One motor drives two belts 572 mm apart. This shaft carries the torque from the motor's coupling on the left to the belt pulley on the right. Quantity: 1,500 a year.

Positions from the shaft's left end:

- The coupling, bore 8.02 mm, grips the first 11 mm. Its set screws are at 7.
- A self-aligning bearing, bore 8 mm, sits from 480 to 487, pressed on from the right. It must come to rest at 480.
- The pulley, bore 8.02 mm, has its belt at 493 and set screws at 501. Its hub ends at 504.5.

Peak torque is 0.4 N m at a pulley pitch radius of 6.37 mm, and the right belt may lag by 0.1 mm at most. The belt pulls sideways with 70 N. Top speed is 600 rpm. The shaft is in the user's view and is never oiled.

Twist sets the diameter. Over 493 mm, 0.4 N m turns an 8 mm steel shaft by 0.0064 rad, so the right belt lags by 0.04 mm. A 6 mm shaft would lag by 0.13 mm.

At 8 mm the other loads are small. The belt pulls 9.5 mm outside the bearing's middle, which gives 70 x 9.5 / 50 = 13 MPa. The first whirling speed is near 4,000 rpm.

Stainless 303 turns well and needs no coating, which would spoil the fits. The shaft is 504 mm long, ground to 8.005 mm for the bearing's press fit, with 0.5 mm chamfers.

A groove 0.9 mm wide and 7.6 mm in diameter ends at 480. Its circlip stops the bearing, so no larger bar has to be turned down for a shoulder.

Each end has a flat, 12 mm long and 0.5 deep, for a set screw. Both are milled in one set-up and lie in one plane.

The model, in FreeCAD:

```python
"""Cross shaft."""

import FreeCAD as App
import Part
from FreeCAD import Vector

LEAD_IN = 0.5
SHAFT_D = 8
SHAFT_Y = (-207, 297)
SHAFT_FIT = 0.005
BEARING_W = 7
SHAFT_FLAT = 3.5
SHAFT_FLAT_L = 12
CIRCLIP_D = 7.6
CIRCLIP_GROOVE = 0.9
BRACKET_Y = 272
BRACKET_T = 8
BEARING_Y = BRACKET_Y + BRACKET_T - BEARING_W


def size(span):
    return abs(span[1] - span[0])


def make_ring(bore, outside, height, start):
    ring = Part.makeCylinder(outside / 2, height, start)
    return ring.cut(Part.makeCylinder(bore / 2, height, start))


shaft = Part.makeCylinder((SHAFT_D + SHAFT_FIT) / 2, size(SHAFT_Y))
shaft = shaft.makeChamfer(LEAD_IN, [e for e in shaft.Edges if isinstance(e.Curve, Part.Circle)])
for start in (0, size(SHAFT_Y) - SHAFT_FLAT_L):  # flats for the set screws, in one plane, so that both belts keep in step
    shaft = shaft.cut(Part.makeBox(SHAFT_D - SHAFT_FLAT, 2 * SHAFT_D, SHAFT_FLAT_L, Vector(SHAFT_FLAT, -SHAFT_D, start)))
# groove for the circlip, up to which the bearing is pressed
groove_start = Vector(0, 0, BEARING_Y - SHAFT_Y[0] - CIRCLIP_GROOVE)
shaft = shaft.cut(make_ring(CIRCLIP_D, SHAFT_D + 1, CIRCLIP_GROOVE, groove_start))

result = shaft
Part.show(result)
```
